Keep a battery pack from sliding fore and aft on a tug's deck. Datum: pack centre on the deck, x forward, y left.

- Pack: 200 long, 153 wide, 42 mm high, 2.1 kg. Foam pads, 30 wide and 25 high, go between its ends and the stops, centred on y ±58 at half the pack's height. They are 5 mm thick, 3.6 squeezed.
- Plugs enter the front between y −37 and 35, the lowest edge 16 mm above the pack's underside.
- A hold-down strap, 30 mm wide, crosses at x 0. Its feet are fixed at y −92 with M4 and at y +92 with M8.
- Apart from the feet, stay within 80 mm of the centre sideways.
- Worst case: hitting a wall at the tug's full 2.73 m/s and stopping in 15 mm, 522 N.

We build 30 a year.

One laser-cut blank with two bends does this: a floor under the pack and a wall turned up at each end. It is 2 mm stainless 304, which needs no coating under a pack that rubs.

The walls stand 207.2 mm apart inside, the pack plus two squeezed pads. They are 38 mm high and 150 mm wide. A notch 82 mm wide passes the plugs and leaves a 15 mm sill. The two tabs beside it are 34 mm wide, enough for the 30 mm pads. Both ends have the notch.

The 522 N acts 22 mm above the middle of the floor's sheet, and bends it most where the floor meets the bend: 522 × 22 / 100 mm³ = 115 MPa. At the foot of the tabs it is 522 × 8 / 45 = 93 MPa. Both are under the steel's yield of about 210, the first by a factor of 1.8.

Two 30 mm ears lie under the strap's feet and share their screws, so the tray needs no fixings of its own.

The part in build123d (millimetres):

```python
"""Battery tray. Its two ears lie under the strap's feet, and share their screws."""

from build123d import *

CLEAR = {3: 3.4, 4: 4.5, 5: 5.5, 6: 6.6, 8: 9}
BAR = 40
FRAME_W = 350
SIDE = FRAME_W / 2
RAIL_Y = SIDE - BAR / 2
BATTERY = (200, 153, 42)
BATTERY_XY = (158, 63)
STRAP_W, STRAP_T, STRAP_FOOT, STRAP_GAP = 30, 1.5, 25, 1.5
SPONGE_GAP = 3.6
TRAY_W, TRAY_H, TRAY_T, TRAY_R, TRAY_NOTCH, TRAY_SILL = 150, 38, 2, 2, 82, 15
UP = (Align.CENTER, Align.CENTER, Align.MIN)


def rods(points, d, low, high):
    """Upright round bars: holes where they are subtracted, bosses where they are added."""
    with BuildPart() as bars:
        with Locations(*[(x, y, low) for x, y in points]):
            Cylinder(d / 2, high - low, align=UP)
    return bars.part


def slab(length, width, radius, low, high, at=((0, 0),)):
    """Blocks with rounded upright corners."""
    with BuildPart() as blocks:
        with BuildSketch(Plane.XY.offset(low)):
            with Locations(*at):
                RectangleRounded(length, width, radius) if radius else Rectangle(length, width)
        extrude(amount=high - low)
    return blocks.part


def bent_section(path, thickness, radius, plane):
    """Bent sheet seen from its edge; path is the middle of the sheet."""
    with BuildSketch(plane) as section:
        with BuildLine():
            FilletPolyline(*path, radius=radius + thickness / 2)
        trace(line_width=thickness)
    return section.sketch


STRAP_BOLT, STRAP_SCREW = (BATTERY_XY[0], RAIL_Y), (BATTERY_XY[0], 2 * BATTERY_XY[1] - RAIL_Y)
STRAP_HALF = BATTERY[1] / 2 + STRAP_GAP + STRAP_T / 2
STRAP_HOLES = [((0, y - BATTERY_XY[1]), CLEAR[size]) for (_, y), size in ((STRAP_SCREW, 4), (STRAP_BOLT, 8))]
TRAY_END, TRAY_SPAN = BATTERY[0] / 2 + SPONGE_GAP, 2 * (STRAP_HALF + STRAP_FOOT)
TRAY_PATH = [(s * (TRAY_END + TRAY_T / 2), z) for s in (-1, 1) for z in (TRAY_H, TRAY_T / 2)[::-s]]

with BuildPart() as tray:
    extrude(bent_section(TRAY_PATH, TRAY_T, TRAY_R, Plane.XZ), amount=TRAY_W / 2, both=True)
    add(slab(STRAP_W, TRAY_SPAN, 0, 0, TRAY_T))
    with BuildSketch(Plane.YZ):
        with Locations((0, TRAY_H)):
            RectangleRounded(TRAY_NOTCH, 2 * (TRAY_H - TRAY_SILL), 2 * TRAY_R)
    extrude(amount=BATTERY[0], both=True, mode=Mode.SUBTRACT)
    fillet(tray.edges().filter_by(Axis.X).group_by(Axis.Z)[-1], 2 * TRAY_R)
    for place, d in STRAP_HOLES:
        add(rods([place], d, 0, TRAY_T), mode=Mode.SUBTRACT)

result = tray.part
```
